The front left arm of a toy quadcopter is a channel open below, and this part shuts its motor leads in and makes the arm glow from one 2 × 1.25 mm LED fixed to it near the hull. In mm from the rotors' middle (x left, y toward the tail) and the floor, the arm's underside spans y −15.4 to −5.6 at x 14.5, z 8, and y −34.4 to −26.6 at x 31, z 3.2; its tail-side wall slopes and has a window 18 long, starting 1 mm along the arm from x 14.5, y −10.6, with its top falling from z 11.6 to 9.2. The root is clamped between faces at z 7 and 8 by a 1.4 mm screw at (11.45, −16), and the tip is held between z 2.05 and 3.2 by a round foot with a 5.4 neck at (35.4, −35.4), reached through a slot 3.8 wide; 50,000 a year.

Light has to travel along the piece and knocks must not crack it, so it is clear polycarbonate, injection moulded.

A thin sole covers the arm's underside. It is 1 mm thick at the root, which fills the clamped gap, and grows to 1.15 mm down the slope, which suits the foot's groove. From it rises a pane that fills the window with 0.15 mm of play. The pane is a wedge, because the arm's wall slopes: near the hull it is about 3 mm thick at the bottom and 1.6 mm at the top, and it thins toward the tip. The LED sits on the pane's inner end and shines lengthwise through it; a frosted face lets the light out.

Screw and foot hold the two ends. Between them a key 0.5 mm high, at x 26 to 28, stands in the channel and stops the sole from shifting sideways. The tip is 3.6 mm wide and ends in a hollow round the foot's neck. Pane and key rise straight up, so two mould plates are enough.

The part in FreeCAD (millimetres):

```python
"""Front lens left."""

import math
import FreeCAD as App
import Part
from FreeCAD import Vector

PLAY = 0.1  # between mouldings that lie in one another
MOTOR_DIAGONAL = 100
ROTOR = MOTOR_DIAGONAL / 2 * math.cos(math.radians(45))
CLEAR_D = 1.7
POD_R = 5.55
POD_FLOOR_Z = 2.05
POD_INSIDE_Z = 3.2
POD_TOP_Z = 16
FOOT_HOLE_D = 5.4
TUB_HALF = 13.2
SCREW = (11.45, -16)
SOLE_Z = 8
# x, then wall, roof and rail in y, then sole and top in z
FRONT_ARM = ((10, -10.2, -5.4, -2, SOLE_Z, 13.1), (14.5, -15.4, -10.6, -5.6, SOLE_Z, 13), (31, -34.4, -29.6, -26.6, POD_INSIDE_Z, 10.3), (34, -37.9, -33.1, -30.1, POD_INSIDE_Z, 10))
RAIL_H, RAIL_W = 1.5, 1.15
HEADING, SLOT, BACK = -49, 137, 0.8
WINDOW = ((0.6, 0), (1, 11.6), (19, 9.2), (19.4, 0))
LENS_T, LENS_SLOPE_T, LENS_ROOT_X, SCREW_EAR_R = 1, POD_INSIDE_Z - POD_FLOOR_Z, 9.3, 1.85
LENS_TIP_W = 3.6  # runs on through the pod's floor into the foot's groove
PANE_PLAY = 0.15  # in its window. The pane leads its lamp's light along the arm; its face and the sole are frosted

MOTOR = Vector(ROTOR, -ROTOR, 0)


def along(points, at):
    """The second value of a broken line at its first."""
    (a, p), (b, q) = next((pair for pair in zip(points, points[1:]) if at <= pair[1][0]), points[-2:])
    return p + (q - p) * (at - a) / (b - a)


def prism(points, way):
    """A polygon drawn along a vector."""
    return Part.Face(Part.makePolygon(points + points[:1])).extrude(way)


def ruled(sections):
    """A bar through polygons of (x, y, z)."""
    wires = [Part.makePolygon(points + points[:1]) for points in sections]
    return Part.makeLoft(wires, True, True)


def arm_body(section):
    """A bar through the arm's stations; section gives its (y, z) corners at each."""
    u = 1 / math.cos(math.radians(HEADING))  # the step in y that goes one millimetre across the arm
    return ruled([[Vector(x, y, z) for y, z in section(u, *station)] for x, *station in FRONT_ARM])


def arm_window(inset):
    """The window's outline, drawn across the arm."""
    x, _, roof, *_ = FRONT_ARM[1]
    way = Vector(math.cos(math.radians(HEADING)), math.sin(math.radians(HEADING)), 0)
    across = way.cross(Vector(0, 0, 1))
    (a, z0), (b, z1), (c, z2), (d, z3) = WINDOW
    corners = [(a + inset, z0), (b + inset, z1 - inset), (c - inset, z2 - inset), (d - inset, z3)]
    start = Vector(x, roof, 0) - across * 8
    return prism([start + way * s + Vector(0, 0, z) for s, z in corners], across * 16)


def arm_end(grow):
    """The pod with a thin collar, where the channel and the lens end."""
    return Part.makeCone(POD_R + grow, POD_R + 0.4 + grow, POD_TOP_Z, MOTOR)


def lens_root():
    """The lens's inner end, inside the tub's wall."""
    y0 = SCREW[1] - SCREW_EAR_R
    y1 = along([(row[0], row[3]) for row in FRONT_ARM], TUB_HALF)
    return Part.makeBox(TUB_HALF - PLAY - LENS_ROOT_X, y1 - y0, LENS_T, Vector(LENS_ROOT_X, y0, SOLE_Z - LENS_T))


def lens_tip():
    """What lies under the arm's sole along the pod's lead slot, as far as the foot."""
    strip = Part.makeBox(POD_R, LENS_TIP_W, SOLE_Z, Vector(1, -LENS_TIP_W / 2, 0))
    strip = strip.rotated(Vector(0, 0, 0), Vector(0, 0, 1), SLOT).translated(MOTOR)
    sole = [(x, z) for x, *_, z, _ in FRONT_ARM[-3:-1]] + [(ROTOR + POD_R, POD_INSIDE_Z)]
    outline = sole + [(x, z - LENS_SLOPE_T) for x, z in sole[::-1]]
    return strip.common(prism([Vector(x, -45, z) for x, z in outline], Vector(0, 90, 0)))


def lens_sole(u, wall, roof, rail, sole, top):
    under = sole - (LENS_T if sole == SOLE_Z else LENS_SLOPE_T)
    return [(wall + 0.08 * u, under), (wall + 0.05 * u, sole), (rail - 0.05 * u, sole), (rail - 0.08 * u, under)]


def lens_pane(u, wall, roof, rail, sole, top):
    return [(roof - BACK * u - 0.15 * u, sole - 0.3), (roof - BACK * u, top - 0.4), (roof - PLAY * u, top - 0.4),
            (rail - (RAIL_W + 0.16) * u, sole + RAIL_H + 0.4), (rail - (RAIL_W + 0.08) * u, sole - 0.3)]


def lens_key(u, wall, roof, rail, sole, top):
    return [(wall + 1.15 * u, sole - 0.3), (wall + 1.2 * u, sole + 0.5), (rail - (RAIL_W + 0.35) * u, sole + 0.5), (rail - (RAIL_W + 0.3) * u, sole - 0.3)]


def lens():
    part = arm_body(lens_sole)
    key = arm_body(lens_key).common(Part.makeBox(2, 90, 15, Vector(26, -45, 0)))
    part = part.fuse(key).removeSplitter()
    part = part.cut(arm_end(PLAY))
    part = part.fuse(lens_tip()).removeSplitter()
    part = part.cut(Part.makeCylinder(FOOT_HOLE_D / 2, SOLE_Z, MOTOR))
    part = part.cut(Part.makeBox(TUB_HALF - 0.5, 90, 15, Vector(0, -45, 0)))
    part = part.fuse(lens_root()).removeSplitter()
    part = part.fuse(arm_body(lens_pane).common(arm_window(PANE_PLAY))).removeSplitter()
    part = part.fuse(Part.makeCylinder(SCREW_EAR_R, LENS_T, Vector(*SCREW, SOLE_Z - LENS_T))).removeSplitter()
    return part.cut(Part.makeCylinder(CLEAR_D / 2, 2, Vector(*SCREW, SOLE_Z - 2)))


result = lens()
Part.show(result)
```
